Job: an idling double gear, halfway up a servo's train. It spins freely on a ø1.3 mm brass shaft that itself turns slowly, and rests on that shaft's ø2.0 mm shoulder, which is z = 0.

It is driven by an acetal pinion of 13 teeth, module 0.2, shift +0.35, tip radius 1.56 mm, spanning z −0.2 to 0.95. It drives an acetal wheel of 31 teeth, module 0.3, shift −0.3, tip radius 4.83 mm, at z 1.0 to 2.6. Both are on one axis, 6.0 mm away; pressure angle 22.5°. The ratios are 3.62 and 3.44.

Another wheel's top lies at z −0.2, the output gear's underside at z 2.8, and the case wall about 5.0 mm from the axis. Torque at a 6 V stall is 0.015 N m, speed about 1,100 rpm. Grease is provided. Quantity: 100,000 a year.

Both neighbours are acetal, so nylon is the better partner for wear, and I mould the gear whole in PA6. The price is strength: at a 6 V stall, with the whole load on one tooth's tip, the pinion's teeth would reach about 63 MPa and the wheel's about 52, and moist nylon yields near 45. They hold only if a second pair shares the load, which must be tested.

The ratios give a 47-tooth wheel and a 9-tooth pinion. The pinion is shifted out by 0.3 module, which thickens its feet. The wheel's tip radius of 4.83 mm stays inside the wall.

The wheel is 0.8 mm thick, leaving 0.2 mm under the gear that it drives. The total height is 2.7 mm, so 0.1 mm is free below the output gear. A 1.33 mm bore runs on the shaft with 0.03 mm of play and leaves about 0.4 mm under the pinion's roots.

CAD program (CadQuery, mm):

```python
"""Second gear."""

from math import atan, cos, degrees, hypot, pi, radians, sin, sqrt, tan
import cadquery as cq

PLAY = 0.1
RUN = 0.03
FINE_LEAD_IN = 0.1
MESHES = [(0.2, 9, 47, 0.45, 1.16), (0.2, 13, 47, 0.35, 1.56), (0.3, 9, 31, 0.3, 1.73), (0.4, 7, 23, 0.3, 1.89)]
PRESSURE_ANGLE, WHEEL_TIP_R, BACKLASH = 22.5, 4.83, 0.03  # with the bearings' play, 1.9 degrees at the output
FLARE = 0.42  # in modules: how far a wheel's flank runs on below the pinion's reach before its root rounds
PINION_FLARE = 0.02  # the same under a pinion's base circle, in millimetres: it clears the wheel's tips
DECK = 13.6
GEAR_GAP = 0.2
WHEEL_1_T = 0.8
WHEEL_2_T = 0.8
WHEEL_3_T = 1.6
GEAR_1_Z = DECK + GEAR_GAP
GEAR_2_Z = GEAR_1_Z + WHEEL_1_T + GEAR_GAP
GEAR_3_Z = GEAR_2_Z + WHEEL_2_T + GEAR_GAP
OUTPUT_Z = GEAR_3_Z + WHEEL_3_T + GEAR_GAP
GATES, GATE_CIRCLE_R, DIMPLE_D, DIMPLE_DEPTH = 3, 3.3, 1.1, 0.1  # each wheel's pin gates break off in dimples
POT_SHAFT_D = 1.3


def polar(radius, angle):
    return cq.Vector(radius * cos(radians(angle)), radius * sin(radians(angle)), 0)


def gear_outline(module, teeth, shift, tip, flare, reach=0.0):
    """Involute teeth with fully rounded, tangent roots. A tooth points along +x, so wheels of odd counts mesh as drawn.

    The involute begins at reach along the line of action from the base circle; under it the flank runs straight on by flare.
    """
    alpha, step = radians(PRESSURE_ANGLE), 360 / teeth
    base = module * teeth / 2 * cos(alpha)
    thickness = module * (pi / 2 + 2 * shift * tan(alpha)) - BACKLASH / 2
    half = thickness / (module * teeth) + tan(alpha) - alpha
    first, last = reach / base, sqrt(tip ** 2 - base ** 2) / base
    rolls = [sqrt(first ** 2 + (last ** 2 - first ** 2) * share) for share in (0, 0.1, 0.35, 0.65, 1)]

    def point(roll, side, turn):
        return polar(base * hypot(1, roll), turn + side * degrees(half - roll + atan(roll)))

    def heading(roll, side, turn):
        return polar(1, turn + side * degrees(half - roll))

    def foot(side, turn):
        return point(first, side, turn) - heading(first, side, turn) * flare

    start = foot(-1, 0)
    outline = cq.Workplane("XY").moveTo(start.x, start.y)
    for turn in (k * step for k in range(teeth)):
        rise, end = point(first, -1, turn), foot(1, turn)
        outline = (
            outline.lineTo(rise.x, rise.y)
            .spline(
                [point(roll, -1, turn) for roll in rolls[1:]],
                tangents=[heading(first, -1, turn), heading(last, -1, turn)],
                includeCurrent=True,
            )
            .threePointArc(polar(tip, turn), point(last, 1, turn))
            .spline(
                [point(roll, 1, turn) for roll in rolls[-2::-1]],
                tangents=[heading(last, 1, turn) * -1, heading(first, 1, turn) * -1],
                includeCurrent=True,
            )
            .lineTo(end.x, end.y)
            .tangentArcPoint(foot(-1, turn + step), relative=False)
        )
    return outline.close()


def pinion_outline(mesh):
    module, teeth, _, shift, tip = mesh
    return gear_outline(module, teeth, shift, tip, PINION_FLARE)


def wheel_outline(mesh):
    module, pinion, teeth, shift, pinion_tip = mesh
    alpha = radians(PRESSURE_ANGLE)
    reach = module * (pinion + teeth) / 2 * sin(alpha) - sqrt(pinion_tip ** 2 - (module * pinion / 2 * cos(alpha)) ** 2)
    return gear_outline(module, teeth, -shift, WHEEL_TIP_R, FLARE * module, reach)


def gate_dimples():
    """In a wheel's underside."""
    dimple = cq.Solid.makeCone(DIMPLE_D / 2, DIMPLE_D / 2 - DIMPLE_DEPTH, DIMPLE_DEPTH)
    return cq.Workplane("XY").polarArray(GATE_CIRCLE_R, 0, 360, GATES).eachpoint(lambda loc: dimple.moved(loc))


wheel = MESHES[1]
wheel_t = WHEEL_2_T
pinion = MESHES[2]
height = OUTPUT_Z - GEAR_2_Z - PLAY
bore = POT_SHAFT_D + RUN

result = (
    wheel_outline(wheel)
    .extrude(wheel_t)
    .union(pinion_outline(pinion).extrude(height - wheel_t).translate((0, 0, wheel_t)))
    .faces("<Z")
    .workplane(origin=(0, 0, 0))
    .cskHole(bore, bore + 2 * FINE_LEAD_IN, 90)
    .cut(gate_dimples())
)
```
